Two openings in the rear wall of a plasma chamber lead to the pump valve and to the pressure gauge. Each needs a screen that keeps the glow out of them and small samples out of the pump.

- The screen lies flat on the wall's inner face, over a round recess 40 mm across and 5 mm deep.
- The pump's bore behind the recess is 24 mm, the gauge's 16 mm. The screen must be more open than either, and one design serves both.
- Three M4 threads lie on a 60 mm circle about the recess, 120 degrees apart.
- The shelves end 20 mm in front of the wall.
- It works in oxygen plasma at 0.13 to 1.3 mbar, on a wall under 60 °C. The pressure difference across it is negligible.
- Two per machine make 300 a year.

The screen carries almost no load, so it can be thin and very open. I cut it by laser from 0.5 mm 304 stainless, which stands oxygen plasma without a coating. It needs no bend and no tool.

It has 85 holes of 3 mm at a pitch of 3.8 mm, all inside the 40 mm recess. Together they open 85 x 7.07 = 601 mm², against 452 mm² for the 24 mm pump bore, so the screen is not the narrowest place. Webs of 0.8 mm remain between them.

Anything that cannot pass a 3 mm hole stays in the chamber. The holes are also meant to be too small for the glow to follow the gas; that is to be tested over the whole pressure range.

The disc is 72 mm across, which leaves a plain rim round the holes for three 4.5 mm screw holes on the 60 mm circle.

The model, in build123d:

```python
"""Port screen."""

import math
from build123d import *

CUT = Mode.SUBTRACT
CLEARANCE = {3: 3.4, 4: 4.5, 5: 5.5, 6: 6.6}
SCREEN_T = 0.5
MESH_D = 3
MESH_PITCH = 3.8
PLENUM_D = 40
PORT_SCREEN_D = 72
PORT_SCREEN_CIRCLE = 60


def circle_of(d, start, count=4):
    return [(d / 2 * math.cos(a), d / 2 * math.sin(a)) for a in (math.radians(start + k * 360 / count) for k in range(count))]


def staggered(pitch, wide, deep):
    """The holes of a perforated field, even about both axes."""
    rows, most = pitch * math.sin(math.radians(60)), math.floor(max(wide, deep) / pitch)
    grid = [((i + j % 2 / 2) * pitch, j * rows) for i in range(-most, most) for j in range(-most, most)]
    return [(x, y) for x, y in grid if abs(x) <= wide / 2 and abs(y) <= deep / 2]


PORT_SCREEN_SCREWS = circle_of(PORT_SCREEN_CIRCLE, 30, 3)

with BuildPart() as screen:
    with BuildSketch():
        Circle(PORT_SCREEN_D / 2)
        with Locations(*(p for p in staggered(MESH_PITCH, PLENUM_D, PLENUM_D) if math.hypot(*p) < (PLENUM_D - MESH_D) / 2)):
            Circle(MESH_D / 2, mode=CUT)
        with Locations(*PORT_SCREEN_SCREWS):
            Circle(CLEARANCE[4] / 2, mode=CUT)
    extrude(amount=SCREEN_T)

result = screen.part
```
